- The radio receiver's antenna needs a mount behind a quadcopter's tail, low down and clear of the plates.
- Datum: midway between two tail standoffs, on the deck. Their axes are 10.5 mm to each side. They are 6 mm in diameter for the first 5 mm of height, then taper to 5 mm.
- The deck ends 4 mm behind the axes.
- One antenna type is a T, with a bar up to 4 mm thick lying across the aircraft at least 15 mm behind the axes. Its lead needs tying.
- The other type has an SMA socket, needing a 6.5 mm panel hole on the centreline.
- No extra screws. It must bend in a crash, not snap.
- 3,000 a year.

With no screws allowed, the holder grips the standoffs themselves: 5.7 mm bores on their 6 mm feet. TPU stretches over them and bends in a crash. The part is injection moulded, parted at mid-height with draft both ways.

It is a fork, 8.4 mm high. Two sleeves of 7.9 mm diameter sit on the standoffs, and two prongs run back to 22 mm behind their axes. Eyes of 5.5 × 4.2 mm pass through both prongs, 17.7 mm behind the axes, so the T bar lies across and clear of the deck. Slots of 2.8 × 1.6 mm lead into each prong's window for a cable tie. The windows also keep the prongs light and flexible.

A 2 mm web joins the sleeves and has the 6.5 mm SMA hole. Only about 1 mm remains above and below that hole, so the socket must be tightened gently.

The model, in CadQuery:

```python
"""Receiver holder. A fork low on the tail standoffs for the receiver's T antenna. z = 0 is its middle,
4.2 mm above the deck. The standoffs' axes are at y = 78, and +y points to the rear."""

import cadquery as cq

DRAFT = 1
SOFT_R = 0.6
SOFT_GRIP = 0.3  # interference across every press fit in TPU
SPACING = 35  # clear height between bottom and top plate
TAIL_POST = (10.5, 78)
POST_END_D = 6
SLEEVE_D, SLEEVE_BORE = 7.9, POST_END_D - SOFT_GRIP
SMA_D = 6.5
FORK_H = 8.4
FORK_EDGE = [(0, 82.3), (5.6, 82.3), (6.8, 78), (14.2, 78), (16.2, 100), (11.3, 100), (6, 84.3), (0, 84.3)]
FORK_WINDOW = [(7.8, 85), (13.2, 82.8), (13.9, 91.5), (10, 91.5)]
FORK_TIP_R = 3.5
FORK_EYE_Y, FORK_EYE = 95.7, (5.5, 4.2)  # takes the bar of a T antenna
FORK_TIE_Y, FORK_TIE = 87, (2.8, 1.6)  # a slot from each side into the window, for a cable tie


def mirrored(points):
    return [(-x, y) for x, y in reversed(points)]


def whole(half):
    """The closed outline of which half is the left side."""
    return [p for p in half + mirrored(half) if p[0]]


def pairs(*stations):
    return [(side * x, y) for x, y in stations for side in (1, -1)]


fork = (
    cq.Workplane("XY")
    .polyline(whole(FORK_EDGE))
    .close()
    .extrude(FORK_H / 2, taper=DRAFT)
    .pushPoints(pairs(TAIL_POST))
    .circle(SLEEVE_D / 2)
    .extrude(FORK_H / 2, taper=DRAFT)
)
fork = fork.faces(">Z").edges(">Y").fillet(FORK_TIP_R)
for window in (FORK_WINDOW, mirrored(FORK_WINDOW)):
    opening = cq.Sketch().polygon(window + window[:1]).vertices().fillet(SOFT_R)
    fork = fork.cut(cq.Workplane("XY").placeSketch(opening).extrude(FORK_H / 2, taper=-DRAFT))
fork = fork.mirror("XY", union=True)

bores = cq.Workplane("XY").pushPoints(pairs(TAIL_POST)).circle(SLEEVE_BORE / 2).extrude(FORK_H, both=True)
eye = cq.Workplane("YZ", origin=(0, FORK_EYE_Y, 0)).slot2D(*FORK_EYE).extrude(SPACING, both=True)
fork = fork.cut(bores).cut(eye)
for side in (1, -1):
    tie = cq.Workplane("YZ", origin=(side * TAIL_POST[0], FORK_TIE_Y, 0)).slot2D(*FORK_TIE).extrude(side * SLEEVE_D)
    fork = fork.cut(tie)
sma = cq.Workplane("XZ", origin=(0, TAIL_POST[1], 0)).circle(SMA_D / 2).extrude(-FORK_H)

result = fork.cut(sma)
```
